- The catch on a swinging lever: a spring-loaded steel hook drops over it and holds the lever.
- Datum: the machined face of the lever, with the pin square to it.
- Lever: ductile iron, M4 thread 9 deep.
- Hook: hardened sheet, 1.9 thick, lying 10.7 to 12.6 out from the face. It is shaped for a 5 mm round.
- Steady pull up to 25 N across the pin. The hook's nose also slides over it at every stop.
- Fitted from outside with the lever in place, with an ordinary spanner.
- Indoor dust and oil mist. 3,000 a year.

Wear matters more than strength. The pull of 25 N at 11.7 mm makes 0.29 N m. Even if the 3.1 mm neck behind the thread took all of it, the stress would be 100 MPa.

So the pin is turned from tempered C45 bar, and its nose is induction hardened to 50 HRC where the hook slides. Nickel plating protects it.

The 5 mm nose reaches 15 mm from the face, 2.4 mm past the hook, so side play cannot let the hook slip off. The first 7 mm are thicker, at 6.2 mm. This shoulder clamps on the lever and takes the bending off the thread. Its outer half is milled to a 5.5 mm hexagon for the spanner. The M4 stud is 7 mm long and ends short of the thread's bottom.

The model, in CadQuery:

```python
"""Lock pin."""

import math

import cadquery as cq

LEAD = 0.5
LOCK_M = 4
LOCK_PIN_D, LOCK_PIN_L, LOCK_BODY_D, LOCK_BODY_L, LOCK_STUD, LOCK_AF = 5, 15, 6.2, 7, 7, 5.5
LOCK_NECK_D, LOCK_NECK_L = 3.1, 1.3  # the relief of the pin's thread


def half_section(points):
    """The (r, z) outline of a round piece."""
    return cq.Workplane("XZ").polyline(points).close()


m, neck, body, r = LOCK_M / 2, LOCK_NECK_D / 2, LOCK_BODY_D / 2, LOCK_PIN_D / 2
pin = half_section([(0, -LOCK_STUD), (m - LEAD, -LOCK_STUD), (m, LEAD - LOCK_STUD), (m, -LOCK_NECK_L),
                    (neck, -LOCK_NECK_L), (neck, 0), (body, 0), (body, LOCK_BODY_L), (r, LOCK_BODY_L + body - r),
                    (r, LOCK_PIN_L - LEAD), (r - LEAD, LOCK_PIN_L), (0, LOCK_PIN_L)]).revolve(360, (0, 0), (0, 1))
flats = (
    cq.Workplane("XY")
    .workplane(offset=LOCK_BODY_L / 2)
    .circle(LOCK_BODY_D)
    .polygon(6, LOCK_AF / math.cos(math.pi / 6))
    .extrude(LOCK_BODY_L)
)

result = pin.cut(flats)
```
